In this outrunner motor the propeller sits on the rotating bell, and this part ties the bell to its two bearings. It turns at up to 7,000 rpm. Drive torque does not pass through it, but up to 147 N of thrust does, in either direction.

Heights are along the axis from the motor's mounting face. Two 6900 bearings (10 x 22 x 6) lie at -2 to 4 and 24 to 30, with a 20 mm spacer between their inner rings. A 3 mm spacer follows, then the bell's hub from 33 to 43, bored 10.02 and bonded. Above the hub is a recess 16 mm across and 10 mm deep. Below the lower bearing a 2 mm retaining washer is drawn up by an M5 x 10 button screw. Rain can reach the upper end. 400 a year.

Everything on this axis is a stack, so the part is a headed pin that clamps it. A head 15 mm across and 2.5 mm thick sits in the 16 mm recess and bears on the bell's hub. The 10 mm shank runs through hub, spacers and both bearings.

The shank ends at -1.4, which is 0.6 mm short of the lower bearing's face. The washer therefore presses on the bearing's inner ring and never on the shaft, and the whole stack is tight.

An M5 thread 10 mm deep takes the screw, which enters by 7.4 mm. 147 N gives only about 10 MPa in an M5, so thrust is no concern.

It is turned from 303 stainless against the tailstock, which keeps the long seat round and true. The steel resists the rain without plating that would change the bearing fit.

The model, in OpenSCAD:

```openscad
// Motor shaft.

$fn = 96;

PITCH = 0.8;  // ISO metric coarse, M5
SHAFT_D = 10;
MOTOR_PILOT_H = 2;
SHAFT_SEAT = 43;
SHAFT_TAP = 10;
SHAFT_END = 0.6 - MOTOR_PILOT_H;
SHAFT_TOP = SHAFT_SEAT + 2.5;
HEAD_R = 7.5;
END_CHAMFER = 0.5;
HEAD_CHAMFER = 0.4;
eps = 0.01;

SHAFT_SECTION = [
    [0, SHAFT_END],
    [SHAFT_D / 2 - END_CHAMFER, SHAFT_END],
    [SHAFT_D / 2, SHAFT_END + END_CHAMFER],
    [SHAFT_D / 2, SHAFT_SEAT],
    [HEAD_R, SHAFT_SEAT],
    [HEAD_R, SHAFT_TOP - HEAD_CHAMFER],
    [HEAD_R - HEAD_CHAMFER, SHAFT_TOP],
    [0, SHAFT_TOP]
];

// A hole going up from z = 0.
module bore(d, depth) {
    translate([0, 0, -eps])
        cylinder(d = d, h = depth + eps);
}

// A blind thread, drilled three pitches deeper.
module tap(d, depth, pitch) {
    bore(d, depth);
    bore(d - pitch, depth + 3 * pitch);
}

difference() {
    rotate_extrude()
        polygon(SHAFT_SECTION);
    translate([0, 0, SHAFT_END])
        tap(5, SHAFT_TAP, PITCH);
}
```
